The cover closes a capacitor can, insulates its terminals and holds the roll inside. Heights are from the can's underside.

- Can: 73.8 mm bore; a groove at 132.8 mm narrows it to 70.7 mm with 45° flanks. The rim, open at 66 mm, has its underside at 140.8 mm and squeezes a 68 x 2.5 mm O-ring to 2 mm.
- Two posts, 31.7 mm apart: 10 mm shank with a 12 mm hexagon, from 129.85 mm to shoulders at 146.85 mm. Torque 2 N m.
- Vent plug, 15.5 mm from the axis, square to the terminal line: 7 mm hole, 4 mm grip, pushed in from below; its nose needs free space.
- Roll: top at 121 mm, 68 mm across, 12 mm hole. Hold it down and against 30 N sideways.
- Tabs, 8 mm wide, run 8.5 to 31 mm from the axis below each post.
- A plate covers the can at 142.35 mm. It has a 19 mm opening round each post and a 20 x 10 mm slot, which lies over the vent or, with the plate turned round, opposite it. Gas must escape beneath the plate to these openings.

Pressure reaches 8 bar. We need 3,000 a year.

Bakelite insulates, stays stiff when hot and can be compression moulded round the posts, which locks their hexagons in. Ribs, peg and edge get 1° of draft.

The body is 9 mm thick. At 8 bar it bends at about 1.24 x 0.8 x 35.25²/9² = 15 MPa, before the rise at the holes. A 45° chamfer sits on the groove's flank. A ledge 2 mm below the rim carries the O-ring, and a 68 mm step centres it.

The deck lies 1.95 mm below the plate, so gas can spread. The vent sits in a 12 mm well, 5 mm deep, over its 4 mm seat. Tapered bosses climb to the posts' shoulders and lengthen the surface path to the rim.

Underneath, two crossed ribs, 3 mm thick, press 1.5 mm into the roll. They lie at 45° to the terminal line, so each pole's tabs have their own quarter. A pointed peg enters the roll's hole by 16 mm. It is hollow, to avoid a thick lump that cures slowly.

The model, in build123d:

```python
"""Cover. Z = 0 is the underside of its 9 mm body, 131.4 mm above the can's underside."""

from math import radians, sqrt, tan
from build123d import *

UP = (Align.CENTER, Align.CENTER, Align.MIN)
DOWN = (Align.CENTER, Align.CENTER, Align.MAX)
SLOT_X = 15.5
CASE_D, CASE_L = 76.9, 143.2  # standard case, over the sleeve
SLEEVE_T = 0.35
DISC_T = 0.5
WALL = 1.2
FLOOR_T = 4
PEG_L, PEG_POINT, PEG_TIP_D = 16, 4, 7  # a pointed peg on the floor and one on the cover hold the roll by its mandrel hole
GROOVE_DROP = 9.2
GROOVE_V = 2.2
GASKET_BORE = 68
GASKET_FITTED = 2
COVER_T, COVER_SINK, COVER_PLAY, COVER_SEAT, DRAFT = 9, 1.6, 0.3, 1.8, 1  # gas escapes over the sunk deck
RIB_T, RIB_L, RIB_ANGLE, RIB_BITE = 3, 64, 45, 1.5
WINDING_BORE = 12
PAPER_W = 116
CATHODE_CRUSHED = 1
VENT_X = SLOT_X
VENT_D, VENT_SEAT, VENT_LEAD, WELL_D = 7, 4, 1, 12
POST_PITCH, POST_RISE = 31.7, 6.5
POST_D, TIP_D, TIP_H, BOSS_D, BOSS_ROOT_D = 10, 8, 2, 11.5, 15
POST_L, KEY_AF, KEY_H, KEY_Z, THREAD_DEPTH = 19, 12, 2.5, 5, 12.8
SCREW_D = 5
SCREW_PITCH = 0.8
SLOPE = tan(radians(DRAFT))
CAN_D, CAN_H = CASE_D - 2 * SLEEVE_T, CASE_L - 2 * SLEEVE_T - DISC_T
WINDING_H = CATHODE_CRUSHED + PAPER_W
GROOVE_Z, WINDING_TOP = CAN_H - GROOVE_DROP, FLOOR_T + WINDING_H
COVER_TOP = CAN_H - COVER_SINK
COVER_Z, LEDGE_Z = COVER_TOP - COVER_T, CAN_H - WALL - GASKET_FITTED
POST_TOP = CAN_H + SLEEVE_T + POST_RISE
POST_Z = POST_TOP - POST_L
POSTS = [(0, -POST_PITCH / 2), (0, POST_PITCH / 2)]  # plus, minus


def cover_ribs():
    """Two crossed ribs under the cover that hold the winding down, stop it turning and part the poles, and the peg that wedges into it."""
    shank = COVER_Z - WINDING_TOP + PEG_L - PEG_POINT
    with BuildPart() as ribs:
        for turn in (RIB_ANGLE, -RIB_ANGLE):
            with BuildSketch():
                SlotOverall(RIB_L, RIB_T, rotation=turn)
            extrude(amount=WINDING_TOP - RIB_BITE - COVER_Z, taper=DRAFT)
        with Locations((0, 0, -shank)):
            Cone(WINDING_BORE / 2, WINDING_BORE / 2 + shank * SLOPE, shank, align=UP)
            Cone(PEG_TIP_D / 2, WINDING_BORE / 2, PEG_POINT, align=DOWN)
    return ribs.part


def make_terminal_post(tapped=True):
    with BuildPart() as post:
        Cylinder(POST_D / 2, POST_L - TIP_H, align=UP)
        Cylinder(TIP_D / 2, POST_L, align=UP)
        with BuildSketch(Plane.XY.offset(KEY_Z)):  # keys the post in the cover against torque and pull
            RegularPolygon(KEY_AF / 2, 6, major_radius=False)
        extrude(amount=KEY_H)
        if tapped:
            with Locations((0, 0, POST_L)):
                Hole(SCREW_D / 2, THREAD_DEPTH)
                Hole((SCREW_D - SCREW_PITCH) / 2, THREAD_DEPTH + 3 * SCREW_PITCH)
    return post.part


pockets = True

edge, step, ledge, well = CAN_D / 2 - WALL - COVER_PLAY, GASKET_BORE / 2, LEDGE_Z - COVER_Z, COVER_T - VENT_SEAT
seat = GROOVE_Z + GROOVE_V + WALL * (sqrt(2) - 1) - COVER_PLAY - COVER_Z  # top of the chamfer that lies on the groove's flank
neck, peg = seat - COVER_SEAT, COVER_Z - WINDING_TOP + PEG_L
with BuildPart() as cover:
    with BuildSketch(Plane.XZ):
        Polygon((0, 0), (edge - COVER_SEAT - neck * SLOPE, 0), (edge - COVER_SEAT, neck), (edge, seat), (edge - (ledge - seat) * SLOPE, ledge),
                (step, ledge), (step - (COVER_T - ledge) * SLOPE, COVER_T), (0, COVER_T), align=None)
    revolve(axis=Axis.Z)
    add(cover_ribs())
    Cone(PEG_TIP_D / 3, PEG_TIP_D / 3 - peg * SLOPE, peg, align=DOWN, mode=Mode.SUBTRACT)
    with Locations([(x, y, COVER_T) for x, y in POSTS]):
        Cone(BOSS_ROOT_D / 2, BOSS_D / 2, POST_TOP - TIP_H - COVER_TOP, align=UP)
    with Locations((VENT_X, 0, 0)):
        Cone(VENT_D / 2 + VENT_LEAD, VENT_D / 2, VENT_LEAD, align=UP, mode=Mode.SUBTRACT)
        Hole(VENT_D / 2)
    with Locations((VENT_X, 0, VENT_SEAT)):
        Cone(WELL_D / 2, WELL_D / 2 + well * SLOPE, well, align=UP, mode=Mode.SUBTRACT)
    if pockets:
        with Locations([(x, y, POST_Z - COVER_Z) for x, y in POSTS]):
            add(make_terminal_post(tapped=False), mode=Mode.SUBTRACT)

result = cover.part
```
